- The servo's second compound gear turns freely on a fixed pin. This piece is its small gear and its hub.
- Datum: the aluminium deck that it stands on, z = 0.
- Pin: 1.5 mm, hardened and ground.
- Large wheel, fixed to this piece: bore 2.70 mm, z 0.1 to 0.9. It must not rub on the deck.
- Driven wheel: 28 teeth, module 0.3, 25°, profile shift −0.963, axis 5.35 mm away, z 1.05 to 1.85. The ratio is 3.5.
- The next gear on the pin rests on this one at z 2.0.
- Stall: 0.037 N m, either way; about 2,000 rpm unloaded.
- Play on the pin shows up as lost motion at the output.
- Bores under 3 mm can't be honed.
- Greased; 3,000 pieces yearly.

A ratio of 3.5 to 28 teeth means 8 teeth. A shift of +0.8 thickens them and lifts the root to 2.13 mm, which leaves 0.31 mm round the bore. At stall they carry 0.037 / 0.0012 = 31 N, so they are case-hardened 16MnCr5.

One hob pass cuts the teeth over the whole length. At the lower end they are then ground down to 2.71 mm, and the wheel is pressed on these stumps, 0.01 tight, against the shoulder that the full teeth form. That needs no key and no run-out groove.

Under the seat a nose 2.1 across and 0.1 high takes the thrust close to the pin and holds the wheel off the deck. The overall length is 2.0, to carry the next gear.

The bore is 1.51, for 0.01 of play. It is reamed before hardening, and the case is kept shallow so that the bore hardly moves. The pressed-on wheel then squeezes the thin hub and closes the bore under it by about 0.005. That leaves half the play there, and the gear still turns; try each one on a pin after pressing.

CAD program (CadQuery, mm):

```python
"""Pinion B."""

import math
import cadquery as cq

GEAR_EDGE = 0.1  # chamfers of this piece's seat and bore
MODULE, PRESSURE_ANGLE, ROOT_FILLET = 0.3, 25, 0.09  # the last is the height of the round root
BACKLASH = 0.005
COUNT, SHIFT, ADDENDUM = 8, 0.8, 0.73
TIP_D = round(MODULE * (COUNT + 2 * (SHIFT + ADDENDUM)), 2)
RUNNING = 0.01
PRESS = 0.01  # the wheel on its seat, on the diameter
UPPER_DECK = 25.35
GEAR_D_Z = 27.35
PIN_D = 1.5
SEAT, FACE, NOSE, LENGTH = 2.7, 0.8, 0.1, GEAR_D_Z - UPPER_DECK
NOSE_D, TOOTH_LEAD = 2.1, 0.15  # the teeth of a pinion are chamfered at the end that slides into mesh


def tooth_outline():
    """Involute teeth, the first centred on +X."""
    angle, pitch_r = math.radians(PRESSURE_ANGLE), MODULE * COUNT / 2
    base_r, root_r, tip_r = pitch_r * math.cos(angle), pitch_r + MODULE * (SHIFT - 1.25), TIP_D / 2
    thickness = MODULE * (math.pi / 2 + 2 * SHIFT * math.tan(angle)) - BACKLASH
    start_r, step = max(base_r, root_r + ROOT_FILLET), 2 * math.pi / COUNT

    def half(r):
        roll = math.acos(min(base_r / r, 1))
        return thickness / (2 * pitch_r) + math.tan(angle) - angle - math.tan(roll) + roll

    def turned(points, by):
        return [(r * math.cos(a + by), r * math.sin(a + by)) for r, a in points]

    rising = [(r, -half(r)) for r in (start_r + (tip_r - start_r) * f for f in (0, 0.15, 0.5, 1))]
    falling = [(r, -a) for r, a in reversed(rising)]
    land = [(tip_r, 0), falling[0]]
    root = [(root_r, step / 2), (start_r, step - half(start_r))]
    outline = cq.Workplane("XY").moveTo(*turned(rising, 0)[0])
    for a in (k * step for k in range(COUNT)):
        outline = (
            outline.spline(turned(rising[1:], a), includeCurrent=True)
            .threePointArc(*turned(land, a))
            .spline(turned(falling[1:], a), includeCurrent=True)
            .threePointArc(*turned(root, a))
        )
    return outline.close()


def revolved(*points):
    """A closed outline of (radius, z) points, revolved about Z."""
    return cq.Workplane("XZ").polyline(points).close().revolve(360, (0, 0, 0), (0, 1, 0))


# from the underside to the shoulder: thrust nose, lead-in, and the seat of the wheel
seat_r, shoulder = (SEAT + PRESS) / 2, NOSE + FACE
blank = revolved(
    (NOSE_D / 2, 0),
    (NOSE_D / 2, NOSE),
    (seat_r - GEAR_EDGE, NOSE),
    (seat_r, NOSE + GEAR_EDGE),
    (seat_r, shoulder),
    (TIP_D, shoulder),
    (TIP_D, 0),
)

# the chamfer of the teeth at the top
tip_r = TIP_D / 2
tooth_lead = revolved(
    (tip_r - TOOTH_LEAD, LENGTH),
    (tip_r + TOOTH_LEAD, LENGTH),
    (tip_r + TOOTH_LEAD, LENGTH - 2 * TOOTH_LEAD),
)

# the bore with a lead-in at each end
bore_r = (PIN_D + RUNNING) / 2
mouth_r = bore_r + GEAR_EDGE
bore = revolved(
    (0, 0),
    (mouth_r, 0),
    (bore_r, GEAR_EDGE),
    (bore_r, LENGTH - GEAR_EDGE),
    (mouth_r, LENGTH),
    (0, LENGTH),
)

result = tooth_outline().extrude(LENGTH).cut(blank).cut(tooth_lead).cut(bore)
```
